This is the body of the right hip drive in an exoskeleton, 120 a year. Datum: hip axis at the output flange; x forward, y up, z outward. Worn, the drive leans 9 degrees forward, and x, y and all angles here lean with it.

- Output bearing, 51 outside, z 2 to 7, under a 0.15 shim and a 1 mm retainer; then a ring gear, 64 outside and 6.5 wide, held by four M3 screws on radius 29.
- Rotor, 79 across, z 15.7 to 30. The motor's cover closes at z 33 with four M3 screws on radius 45.5.
- Outer cover: M3 at (±45, 36), (±33, -43). Inner cover: M3 at (-10, 35), (24.3, 33.8), (-36.1, -20.7).
- Output arm, 28 wide, z -6 to 0. Rubber buffers, 16 x 6 x 5, stop it 38 from the axis, at 25 degrees back and 109 forward of -y.
- Frame tube, bore 22 x 11, axis at z 6.1, engaged 36. It ends at (-20.4, 48.2) and rises rearward at 41 degrees. Wires come through it.
- Loads: 18 N m; 67 N square to the thigh, 270 from the axis, at any thigh angle; 100 N outward on the housing, from a hand that spreads the two drives.

Gears of small module need bearing, ring gear and motor on one axis. All these seats are therefore bored in one piece and one set-up, from the motor side: 51, 64 and 81 mm, each wider than the last. Milled 6061 also leads the motor's heat away to the tube.

Walls are 2 mm round both ring gear and rotor. A lip of 47 mm bore holds the outer bearing ring at z 2.

The stops are lugs 12 mm thick, one with the gear case. Each has a pocket 2 deep for its buffer and faces the arm squarely. At 18 N m a buffer takes 18 / 0.038 = 474 N.

The tube fits over a spigot of 21.7 x 10.7, with chamfered edges that clear the tube's rounded corners. Two 4 mm pins, 16 apart, carry the moment: at the worst thigh angle 67 N x 336 mm = 22.5 N m, or 1.4 kN each. The 100 N outward, taken at the hip axis, bends the spigot with 100 N x 52 mm = 5.2 N m at its first pin hole: about 35 MPa, where 6061-T6 yields at about 275. A groove 6 wide and 6 deep lets the wires run along the spigot into the pod.

CAD program (CadQuery, mm):

```python
"""Hip housing right."""

from math import atan2, cos, degrees, hypot, radians, sin
import cadquery as cq

POD_PITCH = 9                                        # forward lean of the drive as worn
THIGH_RANGE, THIGH_LEAD = (-25, 105), 7              # the thigh against the upright trunk; it stands this far ahead of the arm
HIP_RANGE, STOP_MARGIN = [a - THIGH_LEAD + POD_PITCH for a in THIGH_RANGE], 2   # the arm against this housing; the buffers stand this far beyond
GLUE = 0.1
LEAD_IN = 0.4
CLEAR = {2: 2.2, 2.2: 2.4, 3: 3.4, 4: 4.5, 5: 5.5}           # clearance holes
TAP_DRILL = {3: 2.5, 4: 3.3, 5: 4.2}
PITCH = {3: 0.5, 4: 0.7, 5: 0.8}
POST_D = 8
TUBE_H = 25
TUBE_W = 14
TUBE_WALL = 1.5
TUBE_DIP = 50
TUBE_OFFSET, TUBE_END = 23, 47                       # the last straight passes above the hip axis and ends short of it
SPIGOT_L, SPIGOT_PLAY, SPIGOT_CHAMFER = 36, 0.3, 4   # the tube comes off it, and then passes the loom's plugs
SPIGOT_SCREWS, SPIGOT_SCREW_SIDE = (13, 30), 4.5     # they draw the tube's inner wall tight on the spigot
TUBE_PIN_D, TUBE_PINS = 4, (5, 21)                   # spring pins through both walls and the spigot carry the hip's torque
GROOVE_W, GROOVE_DEEP, GROOVE_SIDE, GROOVE_RUN = 6, 6, -1.5, 9.5   # way of the loom along the spigot and past its root
SHELL_SCREWS = [(s * x, y) for x, y in ((45, 36), (33, -43)) for s in (1, -1)]
BACK_FACE_SCREWS, BACK_THREAD = [(-10, 35)], 7       # the inner cover's other two screws are in the stop lugs
OUT_D = 51
OUT_B = 5
OUT_Z = 2
OUT_LIP = 47
SHIM_T, NIP = 0.15, 0.03                             # on each ring a graded shim stands this much proud of the seat
FACE_Z, GEAR_CASE_D, STEP_Z, FLOOR_Z, TAB_T = 0.6, 68, 13, 15, 3
RING_D = 64
RING_SCREW_R = 29
RETAINER_Z = OUT_Z + OUT_B + SHIM_T - NIP
CUP_D, CUP_BORE, CUP_Z, EAR_R, EAR_D = 85, 81, 33, 45.5, 7
BUFFER_L, BUFFER_T, BUFFER_SEAT, BUFFER_LEVER = 16, 5, 2, 38   # the arm's edge meets each buffer flat, this far from the axis: 5 MPa at peak torque
LUG_T, LUG_LIP, LUG_SCREW = 12, 2, (24, -34)         # the buffers' lugs are one with the housing
ARM_T = 6
ARM_W = 28


def polar(r, angle):
    return (r * cos(radians(angle)), r * sin(radians(angle)))


def bore(d, z0, z1, spots=((0, 0),), plane="XY"):
    """Round cutters from z0 to z1."""
    return cq.Workplane(plane).workplane(offset=z0).pushPoints(spots).circle(d / 2).extrude(z1 - z0)


def sink(d, z, way, deep=LEAD_IN, spots=((0, 0),), plane="XY"):
    """A 90 degree lead-in or countersink at the mouth z of a hole d, which opens toward way."""
    cone = cq.Solid.makeCone(d / 2 + deep, d / 2, deep, cq.Vector(0, 0, 0), cq.Vector(0, 0, -way))
    return cq.Workplane(plane).workplane(offset=z).pushPoints(spots).eachpoint(lambda loc: cone.moved(loc), True)


def blind_thread(d, z, way, deep, spots=((0, 0),), plane="XY"):
    """A tapped hole whose mouth at z opens toward way; it is drilled three pitches deeper."""
    drill = bore(TAP_DRILL[d], z, z - way * (deep + 3 * PITCH[d]), spots, plane)
    return bore(d, z, z - way * deep, spots, plane).union(drill)


SPIGOT_H, SPIGOT_W = TUBE_H - 2 * TUBE_WALL - SPIGOT_PLAY, TUBE_W - 2 * TUBE_WALL - SPIGOT_PLAY
SPIGOT_TURN = 180 - TUBE_DIP + POD_PITCH
SPIGOT = cq.Plane(cq.Location((0, 0, 0), (0, 0, 1), SPIGOT_TURN) * cq.Location((TUBE_END, -TUBE_OFFSET, 0)))   # X up the tube from its end, Y toward the hip axis
SPIGOT_HOLES, SPIGOT_PINS = [[(s, -SPIGOT_SCREW_SIDE) for s in stations] for stations in (SPIGOT_SCREWS, TUBE_PINS)]
EARS = [polar(EAR_R, degrees(atan2(y, x))) for x, y in SHELL_SCREWS]
RING_SCREWS = [polar(RING_SCREW_R, 45 + 90 * k) for k in range(4)]
TAB_Z = STEP_Z + TAB_T

# the arm's frame as it meets its rear (-1) or front (1) buffer
STOPS = [(way, cq.Plane(cq.Location((0, 0, 0), (0, 0, 1), end + way * STOP_MARGIN))) for end, way in zip(HIP_RANGE, (-1, 1))]


def lug(way, stop, z0, z1, rooted=False):
    """A stop lug as it stands beside the arm, or with its root in the gear case."""
    face, near, far = ARM_W / 2 + BUFFER_T - BUFFER_SEAT, BUFFER_L / 2 + LUG_LIP - BUFFER_LEVER, -BUFFER_L / 2 - LUG_LIP - BUFFER_LEVER
    root = [(face + LUG_T, 0, 0), (face, 0, 0)] if rooted else [(face + LUG_T, near, 3), (face, near, 1)]
    corners = [(face, far, 1), (face + LUG_T / 2, far, 2), (face + LUG_T, -BUFFER_LEVER, 5), *root]
    body = cq.Workplane(stop).workplane(offset=z0).polyline([(way * x, y) for x, y, r in corners]).close().extrude(z1 - z0)
    for x, y, r in corners:
        if r:
            middle = stop.toWorldCoords((way * x, y, (z0 + z1) / 2)).toTuple()
            body = body.edges(cq.selectors.NearestToPointSelector(middle)).fillet(r)
    return body


def lobed(d, spots, width, blend, z0, z1):
    """A disc with an ear out to each spot, blended into it."""
    body = bore(d, z0, z1)
    for x, y in spots:
        reach = hypot(x, y)
        ear = (
            cq.Workplane(origin=(x / 2, y / 2, z0))
            .slot2D(reach + width, width, degrees(atan2(y, x)))
            .extrude(z1 - z0)
        )
        body = body.union(ear)
    return (
        body.edges("|Z")
        .filter(lambda e: abs(hypot(e.Center().x, e.Center().y) - d / 2) < 0.01 and abs(e.Center().y) > 1)
        .fillet(blend)
    )


def make_hip_housing_right():
    """Gear case, motor cup, stop lugs and the spigot that the tube is pinned and screwed to."""
    top, half, c = FACE_Z + SPIGOT_W, SPIGOT_H / 2, SPIGOT_CHAMFER

    p = cq.Workplane(origin=(0, 0, FACE_Z)).circle(GEAR_CASE_D / 2).extrude(STEP_Z - FACE_Z)
    p = p.union(
        cq.Workplane(SPIGOT).workplane(offset=FACE_Z)
        .center(-TUBE_END / 2, 0).rect(TUBE_END, SPIGOT_H).extrude(STEP_Z - FACE_Z)
    )
    for way, stop in STOPS:
        p = p.union(lug(way, stop, FACE_Z, STEP_Z, rooted=True))
    p = (
        p.edges("|Z")
        .filter(lambda e: hypot(e.Center().x, e.Center().y) < BUFFER_LEVER and abs(e.Center().y) > 1)
        .fillet(4.5)
    )

    for way, stop in STOPS:
        seat = (
            cq.Workplane(stop).workplane(offset=-ARM_T)
            .center(way * ARM_W / 2, -BUFFER_LEVER)
            .rect(2 * BUFFER_T, BUFFER_L + 2 * GLUE)
            .extrude(ARM_T)
            .edges("|Z").fillet(1.6)
        )
        p = p.union(lug(way, stop, -ARM_T, FACE_Z)).cut(seat)

    spigot = (
        cq.Workplane(cq.Plane(SPIGOT.origin, SPIGOT.yDir, SPIGOT.xDir))
        .center(0, FACE_Z + SPIGOT_W / 2)
        .rect(SPIGOT_H, SPIGOT_W)
        .extrude(SPIGOT_L)
        .edges(cq.selectors.ParallelDirSelector(SPIGOT.xDir)).chamfer(c)
    )
    p = p.union(spigot)
    run_outs = [(0, s * (half + 0.3)) for s in (1, -1)]   # where the spigot's chamfers end
    p = p.cut(sink(0.6, FACE_Z, -1, c, run_outs, SPIGOT))
    p = p.cut(sink(0.6, top + 0.7, 1, c + 0.7, run_outs, SPIGOT))
    p = p.cut(bore(2 * c + 2, top + 0.7, STEP_Z, run_outs, SPIGOT))
    groove = (
        cq.Workplane(SPIGOT).workplane(offset=top - GROOVE_DEEP)
        .center(SPIGOT_L / 2, -GROOVE_SIDE)
        .slot2D(SPIGOT_L + 2 * GROOVE_RUN, GROOVE_W)
        .extrude(STEP_Z - top + GROOVE_DEEP)
    )
    p = p.cut(groove)

    p = p.union(lobed(CUP_D, SHELL_SCREWS, POST_D, 3.2, STEP_Z, TAB_Z))
    p = p.union(lobed(CUP_D, EARS, EAR_D, 3.2, STEP_Z, CUP_Z))
    p = p.cut(bore(CUP_BORE, FLOOR_Z, CUP_Z))
    p = p.cut(bore(RING_D, RETAINER_Z, FLOOR_Z))
    p = p.cut(bore(OUT_D, OUT_Z, FLOOR_Z))
    p = p.cut(bore(OUT_LIP, FACE_Z, OUT_Z))
    for d, z in ((CUP_BORE, CUP_Z), (RING_D, FLOOR_Z), (OUT_D, RETAINER_Z)):
        p = p.cut(sink(d, z, 1))

    p = p.cut(blind_thread(3, CUP_Z, 1, 8, EARS))
    p = p.cut(bore(CLEAR[3], STEP_Z, TAB_Z, SHELL_SCREWS))
    for way, stop in STOPS:
        p = p.cut(blind_thread(3, -ARM_T, -1, BACK_THREAD, [(way * LUG_SCREW[0], LUG_SCREW[1])], stop))
    p = p.cut(blind_thread(3, FACE_Z, -1, BACK_THREAD, BACK_FACE_SCREWS))
    p = p.cut(bore(CLEAR[3], FACE_Z, RETAINER_Z, RING_SCREWS))
    p = p.cut(sink(CLEAR[3], FACE_Z, -1, (2.24 * 3 - CLEAR[3]) / 2, RING_SCREWS))
    p = p.cut(bore(TUBE_PIN_D, FACE_Z, top, SPIGOT_PINS, SPIGOT))
    p = p.cut(bore(4, FACE_Z, top, SPIGOT_HOLES, SPIGOT))
    return p


result = make_hip_housing_right()
```
